Eighteen of these, 20° apart, form the dome of the lamp's guard: 18,000 a year. Positions are (radius, height), with height measured forwards from the reflector's rim edge, which has a radius of 250 mm.

The rib joins three rings of 3 mm steel wire, given by their wire centres: a hoop round the rim at (250.3, -4), a middle ring at (165, 51) and an inner ring at (70, 82). It passes outside the hoop, under the middle ring and over the inner one. Next to the hoop's split, the hoop's wire ends lie 9 mm behind it and must be caught too.

The rib also rests on the rim's edge, which stops the guard moving back. One rib alone must take a steady push of 15 N without staying bent. Indoor use; it is handled when the bulb is changed.

A welded guard in these numbers calls for low-carbon steel wire, cut and bent on a wire former. I take 3 mm hard-drawn wire. If one rib alone carries 15 N midway between hoop and inner ring, 200 mm apart, the moment is 15 × 200 / 4 = 750 Nmm. On a section modulus of 2.65 mm³ that is about 280 MPa, below the wire's 450 MPa yield.

The shape is a straight leg, a hook and one shallow arc of 800 mm radius, so a single setting makes all eighteen. The leg is 13 mm long and crosses both the hoop and the wire ends behind it. The hook's inside radius is 3 mm, one wire thickness, and it sits on the rim's edge.

The arc runs about 9 mm past the inner ring, which leaves wire on both sides of the weld. Plating follows after welding, so the joints are covered as well.

Both ends are cut square, and their edges are then rounded by 0.3 mm, ahead of welding. Left sharp, they can scratch the hand that changes the bulb.

The model, in CadQuery:

```python
"""Rib. Heights (z) run forwards from the inside of the reflector's floor, which puts the rim's edge, the brief's zero, at 304.5."""

from math import cos, radians, sin
import cadquery as cq

T = 1.5  # the reflector's aluminium sheet
LIP, FLARE = (247.5, 302), 2.5
RIM = (LIP[0] + FLARE, LIP[1] + FLARE)
WIRE, WIRE_BEND_R, WELD_SINK = 3, 4.5, 0.3  # crossing wires sink into each other as they are welded
RIB_R = 800
RIB_SLOPE = 32
RIB_ARC = 15
HOOK_L = 13
END_ROUND = 0.3  # on both cut ends, to spare the hand that changes the bulb
CLAMP_GRIP = 0.2  # the hoop is drawn tight onto the reflector's lip, behind the flare
CLAMP_R = LIP[0] + T + WIRE / 2 - CLAMP_GRIP
HOOK_X = CLAMP_R + WIRE - WELD_SINK - WIRE_BEND_R  # centre of the hook's bend, which lies on the rim's edge
HOOK_Y = RIM[1] - (WIRE_BEND_R - WIRE / 2 - (RIM[0] - HOOK_X) * sin(radians(RIB_SLOPE))) / cos(radians(RIB_SLOPE))


def on_arc(centre, radius, angle):
    return (centre[0] + radius * cos(radians(angle)), centre[1] + radius * sin(radians(angle)))


def rib_path():
    hook = (HOOK_X, HOOK_Y)
    bend = 90 - RIB_SLOPE
    rib = on_arc(hook, WIRE_BEND_R - RIB_R, bend)  # centre of the rib's long arc
    return (
        cq.Workplane("XZ")
        .moveTo(HOOK_X + WIRE_BEND_R, HOOK_Y - HOOK_L)
        .lineTo(HOOK_X + WIRE_BEND_R, HOOK_Y)
        .threePointArc(on_arc(hook, WIRE_BEND_R, bend / 2), on_arc(hook, WIRE_BEND_R, bend))
        .threePointArc(on_arc(rib, RIB_R, bend + RIB_ARC / 2), on_arc(rib, RIB_R, bend + RIB_ARC))
    )


path = rib_path()

result = (
    cq.Workplane("XY", origin=(HOOK_X + WIRE_BEND_R, 0, HOOK_Y - HOOK_L))
    .circle(WIRE / 2)
    .sweep(path)
    .faces("%PLANE")
    .edges()
    .fillet(END_ROUND)
)
```
